- Holds a swivel caster beside the nose of a steel suspension arm on a low carrier.
- Caster: top plate 100 × 100, 5 thick, four M8 × 16 screws from below on an 80 mm square.
- Datum: the swivel's axis and the caster's top face. The arm's flat side stands 55 mm away, and its steel reaches from below that face to more than 17 mm above it.
- The wheel trails by 35 mm and may point any way, so the load may lie 90 mm from the arm.
- Load: up to 3.8 kN upward.
- Room: an equipment tray lies 35 mm above the caster's top face. Arm and caster swing 3° about an axis 245 mm behind the swivel.
- Quantity: 600 a year, indoors, painted.

With the arm on one side only, this is a cantilever plate. A 110 mm square reaches exactly from the arm's side to 55 mm past the swivel, and leaves 5 mm round the caster's plate.

Thickness comes from bending at the arm, where the rounded corners leave 100 mm of straight edge. With the wheel trailing straight away from it, 3.8 kN × 90 mm = 342 N m on 100 × 12² / 6 = 2,400 mm³, or 143 MPa. S355 carries that and matches the arm for welding. Twelve millimetres also suits the screws: 11 mm of thread enters, so no tip stands out on top.

At full swing the front edge rises 300 × sin 3° = 16 mm, which leaves 7 mm under the tray.

The blank is laser-cut with 5 mm corners. The four M8 threads are cut after welding, so that heat and spatter don't spoil them.

The model, in CadQuery:

```python
"""Caster pad."""

import cadquery as cq

CASTER_Y = 280
CASTER_PITCH = 80
ROCKER_Y = 345
ROCKER_T = 20
CASTER_PAD, CASTER_PAD_T = 2 * (ROCKER_Y - CASTER_Y) - ROCKER_T, 12


def corners(x, y):
    return [(x, y), (-x, y), (-x, -y), (x, -y)]


CASTER_HOLES = corners(CASTER_PITCH / 2, CASTER_PITCH / 2)


result = (
    cq.Workplane("XY")
    .rect(CASTER_PAD, CASTER_PAD)
    .extrude(CASTER_PAD_T)
    .edges("|Z")
    .fillet(5)
    .faces(">Z")
    .workplane(origin=(0, 0, CASTER_PAD_T))
    .pushPoints(CASTER_HOLES)
    .hole(8)
)
```
